The body carries a machine table on four rows of 4 mm balls along a rail. Depths are from its top face, distances from its centreline and mid-length.

- Table: screws 26.5 mm out, 20 mm along, M6 from above or M5 (head 8.5) from below. Table shoulder 5 mm high, 31.5 mm out.
- Load: 27.76 kN down, up or sideways, each on 24 balls.
- Ball rows: 9.9 out, depths 13.2 and 19.2, contact at 45 degrees. Returns: 17.05 out, depths 11.28 and 21.12.
- Rail: top at depth 12.5; head 10 out at depths 15.2 to 17.2. A ball keeper above it starts at depth 10.1.
- End caps: 2.55 mm pins, 2.5 long, 11.5 out, depth 3.3; M2.5 screws entering 4.4 mm, 18.8 out, depth 16.2.
- Lower keepers: backs slope 15 degrees from depth 22.5 at 9.8 out; 1.55 mm peg 13.2 out, tip at depth 21.8.
- Bed shoulder at depth 26.5.
- 100,000 a year.

Each loaded ball presses with 27,760 / (24 x 0.707) = 1,640 N, so the races must be hard while threads and core stay tough. Case-hardening steel 20MnCr5 does both, carburised at the races only.

Cutting the shape from a solid block would waste nearly half the steel, so it is forged and then machined. The 15 degree flanks and 2 mm root radii let it leave the die.

The length is 50.5 mm: spot faces for the M5 heads reach 24.75 mm from the middle. The M6 threads have a 5.3 mm core, which lets M5 pass. The flange is 10 mm thick, and the legs end at depth 25.4, 1.1 mm clear of the bed's shoulder.

Races have a 2.08 mm radius and a ramp of 0.2 mm over 1 mm at each end, so that balls take load gradually. Return bores are 4.5 mm, reamed right through. The top is relieved 0.3 mm between raised pads, which leaves less to grind. One side is ground down to depth 7.5, beyond the table's shoulder.

The model, in build123d:

```python
"""Block body, drawn upside down: its top face lies at z = 0 and z is the depth below it; x runs along the rail."""

from math import cos, radians, sin, tan
from build123d import *

HEIGHT = 30  # block's top to rail's foot
HEAD_Z = 16.2  # the ridge of the head, midway between two rows of balls
BALL_D, CONTACT = 4, 45
RACE_R = 0.52 * BALL_D  # preload and the races' crowning are some microns
ROW_Y, ROW_DZ = 9.9, 3
TURN_R = 3.7
LOOP_TILT = 15
RACE_LEAD, RACE_LEAD_L = 0.2, 1  # a ramp at each end of the body's races, where balls take up load
BODY_L, BODY_W, BODY_H, FLANGE_T = 50.5, 63, 25.4, 10
BOLT_D, BOLT_ALONG, BOLT_ACROSS, BOLT_MOUTH = 6, 40, 53, 6.6
SPOT_D, SPOT_Z = 9.5, 9.5
FLANK_Y, FLANK_ANGLE, TOP_CHAMFER, FLANGE_CHAMFER = 25.6, 15, 0.5, 1
ROOT_R = 2  # between flange and flank, as the forging die needs it
DATUM_H, RELIEF = 7.5, 0.3
PAD_YS = (5.5, 19.5)  # the top is relieved between these
ROOF_Z, ROOF_R, WALL_Y, RIB_Y = 10, 0.8, 9.8, 10.2
REBATE_Y, REBATE_Z = 15.5, 22.5
BORE_D, BORE_MOUTH = 4.5, 4.8
SCREW_D = 2.5
SCREW_Y = 18.8
SCREW_CORE, SCREW_TAPPED, SCREW_DRILLED = 2.05, 7, 8
PIN_D = 2.5
PIN_Y = 11.5
PIN_Z = 3.3
PIN_REAMED = 3.2
PEG_D = 1.5
PEG_Y = 13.2
PEG_HOLE_Z = 21.5
SIDES = (1, -1)
UNDER_PLANE = (Align.CENTER, Align.CENTER, Align.MAX)
BOLTS = [(i * BOLT_ALONG / 2, j * BOLT_ACROSS / 2) for i in SIDES for j in SIDES]
SCREWS = [(s * SCREW_Y, HEAD_Z) for s in SIDES]
PINS = [(s * PIN_Y, PIN_Z) for s in SIDES]
PEGS = [(0, s * PEG_Y) for s in SIDES]
LEGS = [Pos(0, 0, HEAD_Z) * Rot(turn, 0, 0) for turn in (0, 180)]
LEG_LOOPS = [Pos(0, ROW_Y, s * ROW_DZ) * Rot(s * LOOP_TILT, 0, 0) * Pos(0, TURN_R, 0) for s in SIDES]
LOOPS = [leg * loop for leg in LEGS for loop in LEG_LOOPS]
BORES = [tuple((loop * Pos(0, TURN_R, 0)).position)[1:] for loop in LOOPS]


def rows(outward=0):
    """(y, z) of the four rows of balls, moved along their lines of contact away from the rail."""
    y, dz = ROW_Y + outward * cos(radians(CONTACT)), ROW_DZ + outward * sin(radians(CONTACT))
    return [(i * y, HEAD_Z + j * dz) for i in SIDES for j in SIDES]


BODY_RACES = rows(BALL_D / 2 - RACE_R)


def both_sides(half):
    """A closed outline from its corners at +y."""
    return half + [(-y, z) for y, z in reversed(half)]


def rebate_z(y):
    """The floor of the rebate in which the lower retainer lies; it slopes like the loop beside it."""
    return REBATE_Z + (y - WALL_Y) * tan(radians(LOOP_TILT))


def channel_section(stock=0):
    """The room between the body's legs, with four races; stock lies in the races, which are ground."""
    with BuildSketch() as section:
        Polygon(*both_sides([(WALL_Y, ROOF_Z), (WALL_Y, REBATE_Z), (REBATE_Y, rebate_z(REBATE_Y)), (REBATE_Y, HEIGHT)]),
                align=None)
        fillet(section.vertices().group_by(Axis.Y)[0], ROOF_R)
        with Locations((0, HEAD_Z)):
            Rectangle(2 * RIB_Y, 2 * ROW_DZ)
        with Locations(*BODY_RACES):
            Circle(RACE_R - stock)
    return section.sketch


def flank_y(z):
    return FLANK_Y - (z - FLANGE_T) * tan(radians(FLANK_ANGLE))


side, (pad0, pad1), channel = BODY_W / 2, PAD_YS, channel_section()
with BuildPart() as body:
    with BuildSketch(Plane.YZ) as section:
        Polygon(*both_sides([
            (pad0, 0), (pad0, RELIEF), (pad1, RELIEF), (pad1, 0), (side - TOP_CHAMFER, 0), (side, TOP_CHAMFER),
            (side, FLANGE_T - FLANGE_CHAMFER), (side - FLANGE_CHAMFER, FLANGE_T), (FLANK_Y, FLANGE_T),
            (flank_y(BODY_H), BODY_H)]), align=None)
        fillet(section.vertices().filter_by(lambda v: abs(v.X) == FLANK_Y), ROOT_R)
        add(channel, mode=Mode.SUBTRACT)
        with Locations((RELIEF - side, DATUM_H)):  # leaves the datum edge standing at -y
            Rectangle(FLANGE_T, FLANGE_T, align=(Align.MAX, Align.MIN), mode=Mode.SUBTRACT)
    extrude(amount=BODY_L / 2, both=True)
    # Spot faces for screws from below; their cutter scallops the flanks and runs out at the flanges' corners.
    with BuildSketch(Plane.XY.offset(SPOT_Z)):
        with Locations(*BOLTS):
            Circle(SPOT_D / 2)
        with GridLocations(BOLT_ALONG + SPOT_D, BOLT_ACROSS + SPOT_D, 2, 2):
            Rectangle(2 * SPOT_D, SPOT_D)
    extrude(amount=BODY_H, mode=Mode.SUBTRACT)
    with Locations(Pos(0, 0, SPOT_Z)), Locations(*BOLTS):
        CounterSinkHole(BOLT_D / 2, BOLT_MOUTH / 2, FLANGE_T, 90)
    with Locations(Pos(0, 0, BODY_H)), Locations(*PEGS):
        Hole(PEG_D / 2, BODY_H - PEG_HOLE_Z)
    for turn in (0, 180):
        with Locations(Rot(0, 0, turn) * Plane.YZ.offset(BODY_L / 2).location):
            with Locations(*BODY_RACES):
                Cone(RACE_R - RACE_LEAD, RACE_R + RACE_LEAD, 2 * RACE_LEAD_L, align=UNDER_PLANE, mode=Mode.SUBTRACT)
            with Locations(*BORES):
                CounterSinkHole(BORE_D / 2, BORE_MOUTH / 2, BODY_L / 2, 90)
            with Locations(*SCREWS):
                CounterBoreHole(SCREW_CORE / 2, SCREW_D / 2, SCREW_TAPPED, SCREW_DRILLED)
            with Locations(*PINS):
                Hole(PIN_D / 2, PIN_REAMED)

result = body.part
```
